Our axis moves 120 mm per turn of its input shaft, on an AT5 belt (5 mm pitch) 32 mm wide. Design the pulley that drives it. It passes on 21.4 N m in both directions and bears up to 3,360 N of belt pull.

Measured from the pulley's centre along the shaft: the seat is 21.04 mm in diameter, with a 6 × 6 × 28 key at the middle that stands 2.5 mm out of the shaft. A shaft collar and a loose spacer, both 26 mm in diameter, bear on the pulley's ends at ±18.5 mm. Steel rings guide the belt at each side: bore 33.1, outside 43, thickness 1.5 mm, with their inner faces at ±17 mm. They must be fixed to the pulley for good. 300 a year, running indoors.

120 mm at 5 mm pitch is 24 teeth, a size sold as toothed aluminium bar. So I saw off a piece and turn and bore it; no teeth need cutting.

The teeth are 34 mm long, 1 mm more than the belt at each side. The gaps are 1.1 mm deep against the belt's 1.2 mm teeth, so the belt bears on its teeth and has little play. Their tips are rounded R0.7.

A 33 mm shoulder at each end seats the steel ring, and a thin rim is rolled out over it to 34.5 mm. That needs no screws, and the rim's inner diameter of 31 mm leaves room for the 26 mm collar.

The bore is 21 mm for a press fit, so reversing torque doesn't rock the key. The broached keyway is a backup: alone, the key would see 2,040 N on 22 × 2.5 mm, or 37 MPa.

The part in FreeCAD (millimetres):

```python
"""Drive pulley."""

import math
import FreeCAD as App
import Part
from FreeCAD import Vector

LEAD_IN = 0.5
TOOTH_FLANK = 25
TEETH = 24
PULLEY_D = 37
GAP_FLOOR = 2.6
PULLEY_GAP_DEPTH, PULLEY_TIP_R = 1.1, 0.7  # AT5 of ISO 17396, with reduced play: the belt's teeth bear on the gaps' floors
TEETH_W = 34
FLANGE_T = 1.5
SHOULDER_D = 33
PULLEY_W = TEETH_W + 2 * FLANGE_T
RIM_IN, RIM_OUT, RIM_H = 31, 34.5, 0.6  # rolled over the flange
PULLEY_BORE = 21
PULLEY_KEY = (6, 28)
HUB_KEYWAY = {5: 2.3, 6: 2.8}


def tooth_gap(flank, depth):
    """Half the gap for one belt tooth, centred on +x: floor corner, then start, middle and end of the tip radius."""
    angle, tip = math.radians(flank), PULLEY_D / 2
    along = Vector(math.cos(angle), math.sin(angle), 0)
    into_tooth = Vector(-math.sin(angle), math.cos(angle), 0)
    floor = Vector(tip - depth, GAP_FLOOR / 2, 0)

    # The tip radius touches the flank and the outer circle
    offset = floor + into_tooth * PULLEY_TIP_R
    b = offset.dot(along)
    length = -b + math.sqrt(b**2 - offset.dot(offset) + (tip - PULLEY_TIP_R) ** 2)
    centre = offset + along * length
    start = floor + along * length
    end = centre * (tip / (tip - PULLEY_TIP_R))
    middle = centre + (start + end - centre * 2).normalize() * PULLEY_TIP_R
    return floor, start, middle, end


def pulley_section():
    """Toothed bar, AT5."""
    upper = tooth_gap(TOOTH_FLANK, PULLEY_GAP_DEPTH)
    floor, start, middle, end = upper
    floor_2, start_2, middle_2, end_2 = [Vector(p.x, -p.y, 0) for p in upper]
    pitch = 360 / TEETH
    axis = Vector(0, 0, 1)
    land_middle = App.Rotation(axis, pitch / 2).multVec(Vector(PULLEY_D / 2, 0, 0))
    next_end = App.Rotation(axis, pitch).multVec(end_2)
    tooth = [
        Part.Arc(end_2, middle_2, start_2).toShape(),
        Part.LineSegment(start_2, floor_2).toShape(),
        Part.LineSegment(floor_2, floor).toShape(),
        Part.LineSegment(floor, start).toShape(),
        Part.Arc(start, middle, end).toShape(),
        Part.Arc(end, land_middle, next_end).toShape(),
    ]
    edges = [e.rotated(Vector(0, 0, 0), axis, i * pitch) for i in range(TEETH) for e in tooth]
    return Part.Face(Part.Wire(edges))


def rim_height(rolled):
    return RIM_H if rolled else round(RIM_H * (RIM_OUT**2 - RIM_IN**2) / (SHOULDER_D**2 - RIM_IN**2), 2)


def pulley(bore, rolled):
    """Teeth, flange seats and bore; the rims either rolled over the flanges or still standing."""
    section, end = pulley_section(), PULLEY_W / 2
    rim, height = (RIM_OUT if rolled else SHOULDER_D) / 2, rim_height(rolled)
    teeth = section.translated(Vector(0, 0, -TEETH_W / 2)).extrude(Vector(0, 0, TEETH_W))
    added = [Part.makeCylinder(SHOULDER_D / 2, PULLEY_W, Vector(0, 0, -end))]
    removed = [Part.makeCylinder(bore / 2, 2 * PULLEY_W, Vector(0, 0, -PULLEY_W))]
    for s in (-1, 1):
        face, out = Vector(0, 0, s * end), Vector(0, 0, s)
        ring = Part.makeCylinder(rim, height, face, out)
        added.append(ring.cut(Part.makeCylinder(RIM_IN / 2, height, face, out)))
        removed.append(Part.makeCone(bore / 2 + LEAD_IN, bore / 2, LEAD_IN, face, out * -1))
    wheel = teeth.multiFuse(added).removeSplitter()
    for tool in removed:
        wheel = wheel.cut(tool)
    return wheel


rolled = True

wheel = pulley(PULLEY_BORE, rolled)
keyway = Part.makeBox(
    PULLEY_BORE / 2 + HUB_KEYWAY[PULLEY_KEY[0]],
    PULLEY_KEY[0],
    2 * PULLEY_W,
    Vector(0, -PULLEY_KEY[0] / 2, -PULLEY_W),
)

result = wheel.cut(keyway).removeSplitter()
Part.show(result)
```
